This is the front skin of a robot's shoulder body. Angles run upward about the shoulder axis from the body's centre line, and y runs along the axis. The skin's outside radius is 160 mm, then a straight top leaves at 96°. It rests on frame plates and a crossbar at -12°, with M5 threads at y = ±25. A crank 20 mm thick, y = -99 to -79, passes out through it; it is 59 mm wide there and swings from -18° to 89°. A strip brush keeps the powder out round it; the brush's back is bonded inside the skin, from y = -76.5 to -69.5. A 194 mm neck enters at -62°. A side cover with 3 mm foam closes at y = -100.5; a wheel inside reaches y = 97 and an arm passes at y = 128. The rear skin joins on the top, by M5 screws at y = -82, -5 and 80 with a 5 mm rubber seal. Powder booth, 60 a year.

The shape is a rolled strip, so 1.5 mm DC01 sheet is laser cut flat, flanged and rolled. No tool is needed at 60 a year.

It runs from y = -98.5, which squeezes the foam by a third, to y = 100, past the wheel and 28 mm short of the arm.

The crank's slot is cut from the near edge to y = -77, 2 mm clear of the crank. Half the crank's width is 10.6° at this radius, so its edges reach -28.6° and 99.6°. The slot spans -31° to 102°, about 7 mm clear at each end. Being open at the edge, it lets the panel go on before the crank. The brush, bonded along its inner edge, closes it.

A lip 20 mm high, 52 mm behind the round, takes the three joining screws and stiffens the top. Below, the sheet is cut 1.5 mm clear of the neck on its outer face, and 0.8 mm on its inner one. Left open, this gap would let powder in, so a bead of polyurethane sealant fills it once the skin is screwed down; silicone would crater the coats that the robot sprays. If the skin has to come off, the bead is cut with a knife.

The sheet ends at -43°, which by itself leaves a hole up to 15 mm wide between the neck and the side cover, as far as the rear skin. A longer sheet would only taper to a point there, so a piece of closed-cell foam, 10 mm thick, is bonded to the neck's side when both skins are on. It is cut 2 mm too wide, 17 mm at its ends and 2.5 mm in the middle, so that the cover squeezes it, and 2 mm too long, so that the skins' ends press into it. It stands 3 mm above the neck's top edge, because the neck backs only the outer 1.5 mm of the cover's foam.

Powder can also fall into the neck's own mouth, which is open beyond the far frame plate over 137 mm by 32 mm. The neck's designer is asked to close it with a welded plate, which lies inside the neck and leaves this skin as it is.

The part in build123d (millimetres):

```python
"""Nose panel."""

import math
from build123d import *

TAIL_RISE = 28
NECK_D = 194
NOSE_R, TAIL_R, TAIL, PANEL_T = 160, 96, 590, 1.5
TAPER = math.degrees(math.asin((NOSE_R - TAIL_R) / TAIL))
SEAM_Y = -98.5
NOSE_FAR_Y = 100
SLOT_Y = -77
SLOT_ANGLES = (-31, 102)
LIP_AT = 52
LIP_H = 20
LIP_SCREW_H = 12
LIP_SCREWS = (-82, -5, 80)
TIES = ((-1, 150), (-1, 400), (1, 400))
TIE_W = 20
TIE_SCREWS = (-25, 25)
NOSE_TIE = -12
HIGH = (Align.CENTER, Align.CENTER, Align.MAX)
WAYS = {"+z": (0, 0, 0), "-z": (180, 0, 0), "+y": (-90, 0, 0), "-y": (90, 0, 0), "+x": (0, 90, 0), "-x": (0, -90, 0)}
CLEAR = {3: 3.4, 4: 4.5, 5: 5.5, 6: 6.6, 8: 9, 10: 11, 12: 13.5, 16: 17.5}


def sin(angle):
    return math.sin(math.radians(angle))


def cos(angle):
    return math.cos(math.radians(angle))


def polar(radius, angle):
    return radius * cos(angle), radius * sin(angle)


def at(x, y, z, way="+z", turn=0):
    """A place whose z points the given way."""
    return Location((x, y, z), WAYS[way]) * Rot(0, 0, turn)


def swung(x, z, angle):
    """A frame at x, z that is swung about y, from x toward z."""
    return Location((x, 0, z), (0, -angle, 0))


def across(y):
    """The plane of x and z, at y. It faces -y."""
    return Plane.XZ.offset(-y)


def tangent(a, b):
    """The outward angle of the straight that leaves circle a for circle b, both (x, y, radius)."""
    return math.degrees(math.atan2(b[1] - a[1], b[0] - a[0]) - math.acos((a[2] - b[2]) / math.dist(a[:2], b[:2])))


def run(circles, inset=0, closed=True):
    """The straights and arcs of a band that is drawn anticlockwise round circles (x, y, radius), moved inward by inset."""
    pairs = list(zip(circles, circles[1:] + circles[:1]))[:None if closed else -1]
    angles = [tangent(a, b) for a, b in pairs]
    on = lambda c, angle: Vector(c[:2]) + Vector(polar(c[2] - inset, angle))
    edges = []
    for k, (a, b) in enumerate(pairs):
        edges.append(Edge.make_line(on(a, angles[k]), on(b, angles[k])))
        if closed or k + 1 < len(pairs):
            leaving = angles[(k + 1) % len(pairs)]
            sweep = (leaving - angles[k]) % 360 - (360 if b[2] < 0 else 0)
            edges.append(Edge.make_three_point_arc(on(b, angles[k]), on(b, angles[k] + sweep / 2), on(b, leaving)))
    return edges


def strip(circles, thickness):
    """The edge view of a bent sheet: it starts and ends at circles of no radius, and its thickness lies inward."""
    outer, inner = run(circles, 0, False), run(circles, thickness, False)
    face = Face(Wire([*outer, Edge.make_line(outer[-1] @ 1, inner[-1] @ 1), *inner, Edge.make_line(inner[0] @ 0, outer[0] @ 0)]))
    return face if face.normal_at().Z > 0 else -face


def drilled(d, depth):
    Cylinder(d / 2, depth, align=HIGH, mode=Mode.SUBTRACT)


def flank(side, along, inset=0):
    """A frame on the body's top (1) or underside (-1), so far behind the nose's round; its z points outward."""
    return swung(0, 0, TAPER if side > 0 else 180 - TAPER) * Pos(-side * along, 0, NOSE_R - inset)


def flat(place):
    return place.position.X, place.position.Z


TIE_PLACES = [*(flank(side, along, PANEL_T) for side, along in TIES), swung(0, 0, NOSE_TIE - 90) * Pos(0, 0, math.sqrt((NOSE_R - PANEL_T) ** 2 - (TIE_W / 2) ** 2))]


def neck_opening(side):
    """What the neck takes from the front (1) or the rear (-1) panel."""
    view = swung(0, 0, TAIL_RISE + side * 29) * Pos(0, 0, -NOSE_R - 20)
    rim = [polar(NECK_D / 2 + 1.5, angle) for angle in range(-75, 76, 15)]
    rim = [(view.inverse() * swung(0, 0, TAIL_RISE) * Pos(side * x, y, -math.sqrt(NOSE_R**2 - x * x))).position for x, y in rim]
    with BuildPart() as opening:
        with BuildSketch(Plane(view)):
            with BuildLine():
                Spline([(p.X, p.Y) for p in rim])
                Line((rim[-1].X, rim[-1].Y), (rim[0].X, rim[0].Y))
            make_face()
        extrude(amount=45)
    return opening.part


def panel_end(side):
    """Where the front (1) or the rear (-1) panel ends beside the neck."""
    return (*flat(swung(0, 0, TAIL_RISE + side * 19) * Pos(-side * 1, 0, -NOSE_R)), 0)


def lip(along, side):
    """The bend and the end of a panel's upstanding flange, whose face is so far along the top."""
    top = flank(1, along)
    return [(*flat(top * Pos(side * (PANEL_T + 2), 0, 2)), -2), (*flat(top * Pos(side * PANEL_T, 0, LIP_H)), 0)]


def slot_sector():
    """The sector in which the crank swings."""
    with BuildSketch() as sector:
        Polygon((0, 0), *(polar(3 * NOSE_R, angle) for angle in (SLOT_ANGLES[0], sum(SLOT_ANGLES) / 2, SLOT_ANGLES[1])), align=None)
    return sector.sketch


with BuildPart() as panel:
    with BuildSketch(across(SEAM_Y)):
        add(strip([panel_end(1), (0, 0, NOSE_R), *lip(LIP_AT, 1)], PANEL_T))
    extrude(amount=NOSE_FAR_Y - SEAM_Y, dir=(0, 1, 0))
    with BuildSketch(across(SEAM_Y)):  # the crank's slot
        add(slot_sector())
    extrude(amount=SLOT_Y - SEAM_Y, dir=(0, 1, 0), mode=Mode.SUBTRACT)
    add(neck_opening(1), mode=Mode.SUBTRACT)  # sealant fills the gap that this leaves, and foam the hole beyond the sheet's end
    with Locations([flank(1, LIP_AT) * at(3, y, LIP_SCREW_H, "+x") for y in LIP_SCREWS], [TIE_PLACES[-1] * Pos(0, y, 4) for y in TIE_SCREWS]):
        drilled(CLEAR[5], 6)

result = panel.part
```
